- Keeps dust and chips out of the middle of a three-jaw gripper's face. Datum: the gripper's axis and jaw face.
- Recess in the housing: 32 mm across, 1.9 mm deep. Nothing may stand above the face.
- Screws: three countersunk M3 with 5.5 mm heads, on a 24 mm circle, midway between the jaws.
- Jaws: three at 120°, 9.93 mm wide, sliding radially. Their raised parts begin 13 mm from the axis when open and 9 mm when closed.
- Each jaw also has a low nose, 2.1 mm below the face, that reaches in to 7.7 mm from the axis when open.
- The jaws must never touch the part.
- No working load; chips and handling only.
- One per gripper, 500 a year.

With no load to carry, this can be a flat disc that resists scratches and rust: stainless 304, 1.9 mm thick to lie flush. Laser cutting gives the outline without a tool. Holes and countersinks are then drilled in a jig.

The disc is 31.5 mm across, a quarter of a millimetre smaller than the recess all round. Three notches let the jaws through. They start 8.2 mm from the axis, so a closed jaw stops 0.8 mm short. They are 10.5 mm wide, which leaves 0.28 mm on each side of the jaw for the laser-cut edge.

When a jaw opens, its raised part uncovers the notch, but its nose still reaches 0.5 mm under the disc. The gap there is 0.2 mm, so the notch never opens straight into the mechanism.

The countersinks are 6.5 mm wide for 5.5 mm heads. A standard M3 head measures 5.5 mm over its blunt rim, but its cone is sized to run out to as much as 6.3 mm, so in a 5.7 mm countersink the screws could stand 0.3 mm above the face. The 6.5 mm puts even the largest head 0.1 mm below the face, and leaves 0.5 mm of disc outside each countersink.

The part in CadQuery (millimetres):

```python
"""Cover. z = 0 is its underside, 1.9 mm below the jaw face; the gripper's axis is Z."""

import cadquery as cq

JAWS = 3
JAW_ANGLES = [360 / JAWS * k for k in range(JAWS)]
FLANK_ANGLES = [a + 180 / JAWS for a in JAW_ANGLES]
M3_CLEAR = 3.4
COVER_D = 31.5
COVER_THICK = 1.9
NOTCH_AT = 8.2
NOTCH_WIDTH = 10.5  # laser-cut edges need this room beside the jaws
SCREW_PCD = 24
SCREW_SINK = 6.5  # the head's cone is sized to run out to 6.3, past its blunt 5.5 rim

cover = (
    cq.Workplane("XY")
    .circle(COVER_D / 2)
    .extrude(COVER_THICK)
    .workplane(offset=COVER_THICK, origin=(0, 0, 0))
    .polarArray(NOTCH_AT + COVER_D / 4, JAW_ANGLES[0], 360, JAWS)
    .rect(COVER_D / 2, NOTCH_WIDTH)
    .cutThruAll()
)
cover = (
    cover.copyWorkplane(cq.Workplane("XY", origin=(0, 0, COVER_THICK)))
    .polarArray(SCREW_PCD / 2, FLANK_ANGLES[0], 360, JAWS)
    .cskHole(M3_CLEAR, SCREW_SINK, 90)
)

result = cover
```
